This is the rear pressure hull of an underwater vehicle. Distances in mm aft of its front joint face, heights from the axis.
- Sea at 3.1 MPa outside, dry inside. Five a year.
- Skin: an arc of 2,130 radius, 323 across at the front face and 163 at the tail face, 470 aft.
- Front: enters a ring's socket, bore 280, 27 deep; the ring has eight M6 threads that slant inward at 20°, evenly spaced, the first 22.5° above the side, and cross the joint face on radius 151.8.
- Tail: takes a motor mount with a spigot 150 × 15.7 and six M6 threads in its end on radius 58: one at each side and four at 45° above and below, none straight up or down. No screws may show outside.
- Rudder cartridges at 425, above and below, seated 82 from the axis: body 26, flange 48, three M4 on radius 18.5, one of them straight forward. Each rudder brings about 130 N.
- An 11 kg equipment tray, 195 wide over its screw heads, corners at radius 129, slides in from the front. Its ears have 7 mm holes 112 to each side, 44 above and below the axis.
- A 1/2-20 vent valve at 290, underneath.

With 7 mm of A356 the hoop stress is 3.1 × 162 / 7 = 72 MPa at the front, where the body is widest, against a yield of 165. The shape is a sand casting on one core; the ends, rudder seats and screw seats are machined.

The front spigot is 280 across and 25 long, with a groove for a 5.33 O-ring. Its bore of 262 lets the tray's corners pass with 2 to spare. The sea closes this joint with π × 140² × 3.1 = 191 kN on the shoulder, so the eight M6 screws only hold it in air. Their heads sit in slanted recesses 9 behind the seam.

Two cast lugs fill the sides of the spigot. They are 18 thick and carry the tray's M6 threads right at the mouth, where a key reaches them.

At the tail an inner flange 10 thick takes six screws from inside, so the skin stays clean. Its 102 opening passes the motor's plugs. Bosses 58 across carry the rudder cartridges.

The part in FreeCAD (millimetres):

```python
"""Aft hull. Stations (x) run forward from the front joint face, so all that lies aft of it is negative; y points to port, z up from the axis."""

import FreeCAD as App
import Part
from FreeCAD import Vector
from math import cos, radians, sin, sqrt

X, Y, Z = Vector(1, 0, 0), Vector(0, 1, 0), Vector(0, 0, 1)
HULL_R, HULL_ARC, FATTEST = 165, 2130, 120
WALL = 7  # 72 MPa at a depth of 305 m, in A356-T6 that yields at 165; it buckles at 8 MPa of sea pressure
TAIL_X = -470
JOINT_X = 0
NOSE_X = 690
MAIN_R, MAIN_FIT, MAIN_LONG, MAIN_INNER = 140, 0.08, 25, 131  # spigots of the two large joints
MAIN_ROOT = 135.5
MAIN_GROOVE = 7.1
MAIN_GROOVE_AT = 9
END_R = 75
HULL_LEAD = (1.3, 5)  # width and length of the lead-in, 15 degrees; it opens wider than its O-ring stands
JOINT_SCREWS, JOINT_SLANT, JOINT_HEAD_BACK, JOINT_HEAD_DEEP, RECESS_D = 8, 20, 9, 6, 11
LUG_Y, LUG_THICK, LUG_BOLT_Y, LUG_BOLT_Z = 104, 18, 112, 44  # lugs that carry the trays
TAIL_SPIGOT, TAIL_FLANGE, TAIL_BORE_R, TAIL_BOLT_R = 16, 10, 51, 58
TAIL_BOLT_ANGLES = (0, 45, 135, 180, 225, 315)
WET_THREAD, WET_PITCH, WET_SPOT_D, WET_BOSS_D = 12.7, 1.27, 26, 40  # 1/2-20 UNF seats of the wet connectors
VENT_SEAT = (-290, -121)  # station and height of the seat
WET_BOSS = 14
RUDDER_X, RUDDER_SEAT = -425, 82
BOSS_D, BOSS_THICK = 58, 18
CARTRIDGE_R = 13
CARTRIDGE_FLANGE_R = 24
CARTRIDGE_BOLT_R = 18.5


def skin(x, under=0):
    """The hull's radius at a station, or that of a surface so far under it."""
    return HULL_R - HULL_ARC + sqrt((HULL_ARC - under) ** 2 - (x - FATTEST) ** 2)


def radial(angle):
    """The way out from the hull's axis; 0 is port, 90 is up."""
    return Vector(0, cos(radians(angle)), sin(radians(angle)))


def around(count, first=0):
    return [first + 360 * k / count for k in range(count)]


def outline(points):
    """A face through points; a third number means that an arc so far under the skin leads to its point."""
    edges = []
    for a, b in zip(points[-1:] + points[:-1], points):
        p, q = Vector(a[0], a[1], 0), Vector(b[0], b[1], 0)
        if len(b) > 2:
            x = (p.x + q.x) / 2
            edges.append(Part.Arc(p, Vector(x, skin(x, b[2]), 0), q).toShape())
        else:
            edges.append(Part.LineSegment(p, q).toShape())
    return Part.Face(Part.Wire(edges))


def turn(profile, point=Vector(0, 0, 0), way=X):
    """Revolves a profile of (place along the axis, radius); the axis runs from point along way."""
    solid = outline(profile).revolve(Vector(0, 0, 0), X, 360)
    if solid.Volume < 0:
        solid.reverse()
    return solid.transformed(App.Placement(point, App.Rotation(X, way)).toMatrix())


PITCH = {4: 0.7, 6: 1, WET_THREAD: WET_PITCH}
CLEAR = {6: 6.6}


def tapped(point, along, size, long, through=False):
    """The cutter of a tapped hole with its drill point; along points into the work."""
    r = round((size - PITCH[size]) * 20) / 40
    depth = long + PITCH[size] * (3 if through else 2.5)
    tap_depth = long + 2 * PITCH[size] * through
    return turn([(-1, 0), (-1, size / 2), (tap_depth, size / 2), (tap_depth, r), (depth, r), (depth + 0.6 * r, 0)], point, along)


def plain(point, along, d, depth):
    """The cutter of a plain hole with its drill point."""
    r = d / 2
    return turn([(-1, 0), (-1, r), (depth, r), (depth + 0.6 * r, 0)], point, along)


RUDDERS = [Z, -Z]  # the way out of the upper and the lower rudder


def seat(out):
    return X * RUDDER_X + out * RUDDER_SEAT


def joint_screws(seam):
    """Where the head of each slanted screw bears, and the way it points."""
    x = seam - JOINT_HEAD_BACK
    return [(X * x + radial(a) * (skin(x) - JOINT_HEAD_DEEP), X * cos(radians(JOINT_SLANT)) - radial(a) * sin(radians(JOINT_SLANT))) for a in around(JOINT_SCREWS, 180 / JOINT_SCREWS)]


JOINT_GRIP = JOINT_HEAD_BACK / cos(radians(JOINT_SLANT))
TAIL_BOLTS = [radial(a) * TAIL_BOLT_R for a in TAIL_BOLT_ANGLES]
TAIL_FLANGE_X = TAIL_X + TAIL_SPIGOT + TAIL_FLANGE


def male_end(seam):
    """Shoulder, spigot and O-ring groove of a large joint."""
    r, end = MAIN_R - MAIN_FIT, seam + MAIN_LONG
    near = seam + MAIN_GROOVE_AT
    far = near + MAIN_GROOVE
    return [(seam, r), (near, r), (near, MAIN_ROOT), (far, MAIN_ROOT), (far, r), (end - 1.2, r), (end, r - 0.7), (end, MAIN_INNER)]


AFT_INSIDE = [(JOINT_X - 6, MAIN_INNER), (JOINT_X - 13, 142), (-40, skin(-40, WALL)), (TAIL_FLANGE_X + 8, skin(TAIL_FLANGE_X + 8, WALL), WALL), (TAIL_FLANGE_X, 72)]
AFT_HULL = [(TAIL_X, skin(TAIL_X)), (JOINT_X, skin(JOINT_X), 0), *male_end(JOINT_X), *AFT_INSIDE, (TAIL_FLANGE_X, TAIL_BORE_R),
            (TAIL_X + TAIL_SPIGOT, TAIL_BORE_R), (TAIL_X + TAIL_SPIGOT, END_R), (TAIL_X + HULL_LEAD[1], END_R), (TAIL_X, END_R + HULL_LEAD[0])]


def hull_body(start, end, under=0):
    """The solid inside the skin, or inside a surface so far under it."""
    return turn([(start, 0), (start, skin(start, under)), (end, skin(end, under), under), (end, 0)])


VENT = Vector(VENT_SEAT[0], 0, VENT_SEAT[1])


def aft_pads():
    """Cast pads inside the hull, for the fin cartridges and the wet connector."""
    pads = [Part.makeCone(BOSS_D / 2 - 1, BOSS_D / 2 + 1, 34, seat(out) - out * BOSS_THICK, out) for out in RUDDERS]
    pads.append(Part.makeCone(WET_BOSS_D / 2 - 2, WET_BOSS_D / 2 + 2, 20, VENT + Z * WET_BOSS, -Z))
    inside = hull_body(TAIL_X + TAIL_SPIGOT + 2, NOSE_X, WALL / 2)
    return [pad.common(inside).Solids[0] for pad in pads]


def lugs(seam):
    """Two segments inside a spigot, to which a tray is screwed."""
    disc = Part.makeCylinder(MAIN_INNER + 2, LUG_THICK, X * (seam + MAIN_LONG - LUG_THICK), X)
    return disc.cut(Part.makeBox(400, 2 * LUG_Y, 400, Vector(-100, -LUG_Y, -200))).Solids


def cartridge_holes(out):
    return [tapped(seat(out) + (X * cos(radians(a)) + Y * sin(radians(a))) * CARTRIDGE_BOLT_R, -out, 4, 12) for a in around(3)]


FIN_SEAT = [(-BOSS_THICK - 2, 0), (-BOSS_THICK - 2, CARTRIDGE_R), (-0.7, CARTRIDGE_R), (0, CARTRIDGE_R + 0.7), (0, CARTRIDGE_FLANGE_R + 0.3), (25, CARTRIDGE_FLANGE_R + 0.3), (25, 0)]


def lug_holes(seam):
    return [tapped(Vector(seam + MAIN_LONG, y, z), -X, 6, LUG_THICK, through=True) for y in (-LUG_BOLT_Y, LUG_BOLT_Y) for z in (-LUG_BOLT_Z, LUG_BOLT_Z)]


def recess(head, way):
    """The slot that lets a slanted screw in; it is round below the head and open to the outside."""
    r = RECESS_D / 2
    up = (X - way * way.x).normalize()
    side = up.cross(way)
    a, b = head + up * 20 + side * r, head + side * r
    c, d = head - side * r, head + up * 20 - side * r
    edges = [Part.LineSegment(a, b).toShape(), Part.Arc(b, head - up * r, c).toShape(), Part.LineSegment(c, d).toShape(), Part.LineSegment(d, a).toShape()]
    return Part.Face(Part.Wire(edges)).extrude(way * -60)


TAIL_HOLES = [plain(X * (TAIL_X + TAIL_SPIGOT) + p, X, CLEAR[6], TAIL_FLANGE + 1) for p in TAIL_BOLTS]

hull = turn(AFT_HULL).multiFuse([*aft_pads(), *lugs(JOINT_X)]).removeSplitter()

# seats of the rudders and of the vent
hull = hull.cut([turn(FIN_SEAT, seat(out), out) for out in RUDDERS] + [Part.makeCylinder(WET_SPOT_D / 2, 15, VENT, -Z)])
hull = hull.cut([hole for out in RUDDERS for hole in cartridge_holes(out)] + [tapped(VENT, Z, WET_THREAD, 15, through=True)])

# slanted screws of the joint
hull = hull.cut([recess(head, way) for head, way in joint_screws(JOINT_X)])
hull = hull.cut([plain(head, way, CLEAR[6], JOINT_GRIP + 1.5) for head, way in joint_screws(JOINT_X)])

hull = hull.cut([*lug_holes(JOINT_X), *TAIL_HOLES])

result = hull.removeSplitter()
Part.show(result)
```
